A bench carousel is lifted by this grip, which also keeps its turning head on the column and is unscrewed by hand for cleaning. The datum is the column's flat end, 13.8 mm across, with a female M5 thread 9.5 mm deep in its middle. The head's hub, 20 mm across, turns 0.7 mm below the datum, inside a well 31 mm across. A snap-on cap closes the grip's top: it seats 24.5 mm above the datum, and its three beads grip on 45° ramps running from 32.0 mm across, 1.45 mm below that seat, to 31.4 mm across. Between the beads, three keys 1.5 mm wide reach 1.3 mm below the seat and pass on the fingers' torque. The lifting pull can reach 60 N, up to 17.2 mm off the axis, and the surface is wiped with ethanol and bleach. We need 20,000 a year.

The thread must outlast repeated cleaning, so the ABS is injection moulded over a steel ISO 4017 M5 × 10 bolt. The bolt's head sits on a 2 mm floor, which leaves 8 mm of thread to enter the column. A pull 17.2 mm off the axis pries against the seat's edge, at 6.9 mm, and loads the bolt with 60 × (17.2 + 6.9)/6.9 = 210 N. That shears the floor round the hexagon with 210/(28 × 2) = 3.75 MPa, small for ABS. A boss 14 mm across buries the head and stops it turning.

A solid grip would sink as it cooled, so this one is a cup with a 1.8 mm wall, cored from above. It widens from 28.5 mm at the foot to 31.4 mm near the top, so fingers pull against a slope. The foot seats on the column's end and covers most of the well without touching the hub.

A 32 mm lip at the rim holds the cap's beads. Three notches 1.7 mm wide take the keys with 0.2 mm to spare.

CAD program (FreeCAD, mm):

```python
"""Knob. A cup with a lip for the cap, moulded over its bolt's head; its floor seats on the column's end and keeps the head on."""

from math import cos, pi, radians, sin, tan

import FreeCAD as App
import Part
from FreeCAD import Vector

DRAFT = 1.5  # walls that have no slope of their own
ROOT_R = 0.5  # inside corners
THREAD_D = 5
BOLT_L = 10
BOLT_AF = 8
BOLT_HEAD_H = 3.5
KNOB_FOOT_D, KNOB_WAIST_D, KNOB_BELLY_D, KNOB_D = 28.5, 29.5, 31, 31.4
KNOB_WAIST_Z, KNOB_BELLY_Z, KNOB_H, KNOB_FOOT_R, BELLY_R = 7, 10.5, 24.5, 1.2, 15
KNOB_WALL, KNOB_FLOOR, BOSS_D, BOSS_H = 1.8, 2, 14, 7.5
LIP_H = 1.5
BEAD = 0.3
BEAD_LAND = 0.2
CAP_PLAY = 0.2
KEYS = 3
KEY_W = 1.5
LIP_D = KNOB_D + 2 * BEAD
AXIS = Vector(0, 0, 1)


def lean(height, angle=DRAFT):
    """How far a drafted face moves sideways over a height."""
    return height * tan(radians(angle))


def make_section(corners):
    """A face in the XZ plane from (x, z, corner radius); the first corner is sharp."""
    points = [Vector(x, 0, z) for x, z, _ in corners]
    edges = []
    start = points[0]
    for i in range(1, len(points)):
        point, radius = points[i], corners[i][2]
        if not radius:
            edges.append(Part.makeLine(start, point))
            start = point
            continue
        back = (points[i - 1] - point).normalize()
        ahead = (points[(i + 1) % len(points)] - point).normalize()
        half = back.getAngle(ahead) / 2
        arc_start = point + back * (radius / tan(half))
        arc_end = point + ahead * (radius / tan(half))
        arc_mid = point + (back + ahead).normalize() * (radius / sin(half) - radius)
        edges.append(Part.makeLine(start, arc_start))
        edges.append(Part.Arc(arc_start, arc_mid, arc_end).toShape())
        start = arc_end
    edges.append(Part.makeLine(start, points[0]))
    return Part.Face(Part.Wire(edges))


def make_bolt():
    corner_r = BOLT_AF / 2 / cos(pi / 6)
    hexagon = [Vector(corner_r * cos(i * pi / 3), corner_r * sin(i * pi / 3), 0) for i in range(6)]
    head = Part.Face(Part.makePolygon(hexagon + hexagon[:1])).extrude(Vector(0, 0, BOLT_HEAD_H))
    thread = Part.makeCylinder(THREAD_D / 2, BOLT_L, Vector(0, 0, -BOLT_L))
    return head.fuse(thread)


foot, waist, belly, top, lip = (d / 2 for d in (KNOB_FOOT_D, KNOB_WAIST_D, KNOB_BELLY_D, KNOB_D, LIP_D))
lip_z = KNOB_H - LIP_H
inside = [
    (foot - KNOB_WALL, KNOB_FLOOR, 2 * ROOT_R),
    (BOSS_D / 2 + lean(BOSS_H - KNOB_FLOOR), KNOB_FLOOR, 2 * ROOT_R),
    (BOSS_D / 2, BOSS_H, 2 * ROOT_R),
]
section = make_section([
    (0, 0, 0),
    (foot, 0, KNOB_FOOT_R),
    (waist, KNOB_WAIST_Z, 0),
    (belly, KNOB_BELLY_Z, BELLY_R),
    (top, lip_z - BEAD, 0),
    (lip, lip_z, 0),
    (lip, lip_z + BEAD_LAND, 0),
    (top, KNOB_H, 0),
    (top - KNOB_WALL, KNOB_H, 0),
    (belly - KNOB_WALL, KNOB_BELLY_Z, 0),
    (waist - KNOB_WALL, KNOB_WAIST_Z, 0),
    *inside,
    (0, BOSS_H, 0),
])
knob = section.revolve(Vector(0, 0, 0), AXIS, 360)

# notches for the cap's keys
notch_w = KEY_W + CAP_PLAY
notch = Part.makeBox(4 * KNOB_WALL, notch_w, LIP_H, Vector(top - 2 * KNOB_WALL, -notch_w / 2, lip_z))
for i in range(KEYS):
    knob = knob.cut(notch.rotated(Vector(0, 0, 0), AXIS, i * 360 / KEYS))

knob = knob.cut(make_bolt().translated(Vector(0, 0, KNOB_FLOOR)))

result = knob
Part.show(result)
```
